This gear drives a camera robot's carriage along a fixed rack. Distances run from the free end of the gearbox shaft, towards the gearbox.

- Shaft: 28 mm diameter, 44 mm long to its shoulder, with a key 8 mm wide and 40 mm long that stands 3 mm out.
- Rack: module 3, 20° pressure angle, from -1 to 24 mm. Its pitch line lies 36 mm below the shaft's axis.
- Force at the rack: 2.4 kN continuous, 7 kN peak, both ways.
- Speed: up to 4 m/s.
- Little play, and no creep along the shaft.
- A guard leaves a radius of 41 mm from -2 to 26 mm, and of 29 mm from there to the shoulder.
- Studio air; 30 a year.

A pitch radius of 36 mm at module 3 means 24 teeth, enough to avoid undercut. The tips reach 39 mm and clear the guard.

The teeth are 24 mm wide and lie wholly on the rack. At 7 kN the tooth root sees 7,000 / (24 × 3 × 0.34) = 290 MPa, reversing. With constant running at up to 1,060 rpm, that calls for case-hardened 16MnCr5, hobbed and then ground. Each tooth is cut only 0.05 mm under its nominal thickness, which keeps play small.

The peak torque is 7,000 × 0.036 = 252 N m. On the key that is 18 kN, or 150 MPa over 3 × 40 mm. A 52 mm hub clears the guard by 3 mm, carries the gear to the shaft's shoulder and gives the key its full length. An M6 set screw through the hub bears on the key and stops the gear from creeping.

The part in CadQuery (millimetres):

```python
"""Track pinion."""

import math
import cadquery as cq

LEAD_IN = 0.8
SHAFT = 28
KEY_W, KEY_OUT = 8, 3
KEY_PLAY = 0.3
SCREW = 6


def polar(r, angle):
    return r * math.cos(math.radians(angle)), r * math.sin(math.radians(angle))


def tooth_angle(module, teeth, radius, backlash):
    """Half the angle that an involute tooth of 20 degrees takes at that radius."""
    involute = lambda a: math.tan(a) - a
    base = module * teeth / 2 * math.cos(math.radians(20))
    return (math.pi / 2 - backlash / module) / teeth + involute(math.radians(20)) - involute(math.acos(min(1, base / radius)))


def gear_outline(module, teeth, backlash):
    """A spur gear with a tooth on +x."""
    pitch = module * teeth / 2
    root, tip = pitch - 1.25 * module, pitch + module
    foot = max(pitch * math.cos(math.radians(20)), root)
    middle = (foot + tip) / 2

    def spot(r, side, turn):
        return polar(r, 360 * turn / teeth + side * math.degrees(tooth_angle(module, teeth, r, backlash)))

    outline = cq.Workplane("XY").moveTo(*spot(root, -1, 0))
    for k in range(teeth):
        outline = (
            outline.lineTo(*spot(foot, -1, k))
            .threePointArc(spot(middle, -1, k), spot(tip, -1, k))
            .threePointArc(spot(tip, 0, k), spot(tip, 1, k))
            .threePointArc(spot(middle, 1, k), spot(foot, 1, k))
            .lineTo(*spot(root, 1, k))
            .threePointArc(spot(root, 0, k + 0.5), spot(root, -1, k + 1))
        )
    return outline.close()


RACK_MODULE = 3
RACK_W = 25
BACKLASH = 0.05  # off each gear of a pair
PINION_TEETH = 24
PINION_L, PINION_HUB = 44, 52

# teeth from z = 0, then a hub
hub = cq.Workplane("XY").circle(PINION_HUB / 2).extrude(PINION_L).faces(">Z").edges().chamfer(LEAD_IN)
gear = (
    gear_outline(RACK_MODULE, PINION_TEETH, BACKLASH)
    .extrude(RACK_W - 1)
    .union(hub)
    .cut(cq.Workplane("XY").circle(SHAFT / 2).extrude(PINION_L))
)
gear = gear.edges("%CIRCLE").filter(lambda e: abs(e.radius() - SHAFT / 2) < 0.01).chamfer(LEAD_IN)

keyway = cq.Workplane("XY").box(SHAFT / 2 + KEY_OUT + KEY_PLAY, KEY_W, PINION_L, centered=(False, True, False))

# A set screw across the hub; its tip bears on the key.
screw_hole = (
    cq.Workplane("YZ", origin=(SHAFT / 2 + 1, 0, PINION_L - 10))
    .circle(SCREW / 2)
    .extrude((PINION_HUB - SHAFT) / 2 - 1 + 0.5)
)

result = gear.cut(keyway).cut(screw_hole)
```
